Design the cover for the motor end of a robot's elbow, 300 a year. It closes on a round machined lip, 146 mm inside and 173 mm outside, with four M5 threads at 0°, 90°, 180° and 270° on a 159 mm circle and a sponge gasket between. Measured from the cap's seat, the 80 mm square motor reaches 3 mm into the cap. The cap carries no load beyond knocks, but it stands in overspray and is wiped down. It must come off with a hex key from the motor's end, without disturbing anything else.

A hollow, drafted shell at 300 a year suits a sand casting in A356 on a core, then faced, drilled and spot-faced. The wall is 4.5 mm.

The outside is 172 mm across, about half a millimetre inside the lip all round, and bevels in to a 140 mm end face. The cap stands 44 mm high, so about 36 mm stay free behind the motor.

The screws are the awkward part, because their circle runs close to the shell's wall. I set each in a pocket about 17 mm wide, open to the side and to the end, so a straight key reaches it and paint dust can be wiped out. The core is shaped round each pocket, which keeps the wall there closed: no screw hole opens into the motor's room. Under each head 7 mm of metal remain, enough to press the gasket without bending the rim at the screw.

The part in CadQuery (millimetres):

```python
"""Elbow cap."""

import math
import cadquery as cq

STOCK = 2.5
DRAFT = 1
CLEARANCE = {3: 3.4, 4: 4.5, 5: 5.5, 6: 6.6, 8: 9, 10: 11, 14: 15.5}
HEADS = {3: (5.5, 2.5), 4: (7, 3), 5: (8.5, 4), 6: (10, 5), 8: (13, 6), 10: (16, 8), 14: (21, 12)}  # ISO 4762: head, socket
CAP_SEAT = 96
CAP_WALL = 4.5
CAP_FLANGE = 7
CAP3_R, CAP3_BEVEL, CAP3_END, CAP3_FACE_R = 86, 128, 140, 70
CAP3_POCKETS, CAP3_SCREW_R, CAP3_POCKET = (0, 90, 180, 270), 79.5, (17, 73)


def turned(profile):
    """A solid of revolution about Z, from corners (r, height)."""
    return cq.Workplane("XZ").polyline(profile).close().revolve(360, (0, 0, 0), (0, 1, 0))


def pocket(width, root, angle, floor, wall=0):
    """A screw pocket in a cap's rim, open to the outside and to the cap's end; with wall, the boss round it."""
    half, root = width / 2 + 1 + wall, root - 1 - wall
    r = half * 0.8
    start, end = floor + 75 + 10 * bool(wall), floor - 30 * bool(wall)
    return (
        cq.Workplane("XY")
        .moveTo(root + 45, -half)
        .lineTo(root + 45, half)
        .lineTo(root + r, half)
        .tangentArcPoint((root, half - r), relative=False)
        .lineTo(root, r - half)
        .tangentArcPoint((root + r, -half), relative=False)
        .close()
        .extrude(start - end, taper=DRAFT)
        .rotate((0, 0, 0), (1, 0, 0), 180)
        .translate((0, 0, start))
        .rotate((0, 0, 0), (0, 0, 1), angle)
    )


def elbow_cap_skin():
    bevel, end = CAP3_BEVEL - CAP_SEAT, CAP3_END - CAP_SEAT
    skin = turned([(0, -STOCK), (CAP3_R, -STOCK), (CAP3_R - 0.7, bevel), (CAP3_FACE_R, end), (0, end)])
    skin = skin.edges("%CIRCLE").edges(">>Z[-2]").fillet(4)
    skin = skin.edges("%CIRCLE").edges(">Z").fillet(3)
    for a in CAP3_POCKETS:
        skin = skin.cut(pocket(*CAP3_POCKET, a, CAP_FLANGE + 1))
    return skin


def elbow_cap_room():
    r, bevel, end = CAP3_R - CAP_WALL, CAP3_BEVEL - CAP_SEAT - 2, CAP3_END - CAP_SEAT - CAP_WALL
    room = turned([(0, -STOCK - 3), (r, -STOCK - 3), (r - 0.7, bevel), (CAP3_FACE_R - 1.5, end), (0, end)])
    room = room.edges("%CIRCLE").edges("not <Z").fillet(4)
    for a in CAP3_POCKETS:
        room = room.cut(pocket(*CAP3_POCKET, a, CAP_FLANGE, CAP_WALL))
    return room


skin = elbow_cap_skin()
room = elbow_cap_room()
above = cq.Workplane("XY").box(200, 200, 100, centered=(True, True, False))

cover = skin.cut(room).intersect(above)

result = (
    cover.copyWorkplane(cq.Workplane("XY", origin=(0, 0, CAP_FLANGE + 1)))
    .polarArray(CAP3_SCREW_R, 0, 360, len(CAP3_POCKETS))
    .cboreHole(CLEARANCE[5], math.ceil(HEADS[5][0] + 0.4), 1)
)
```
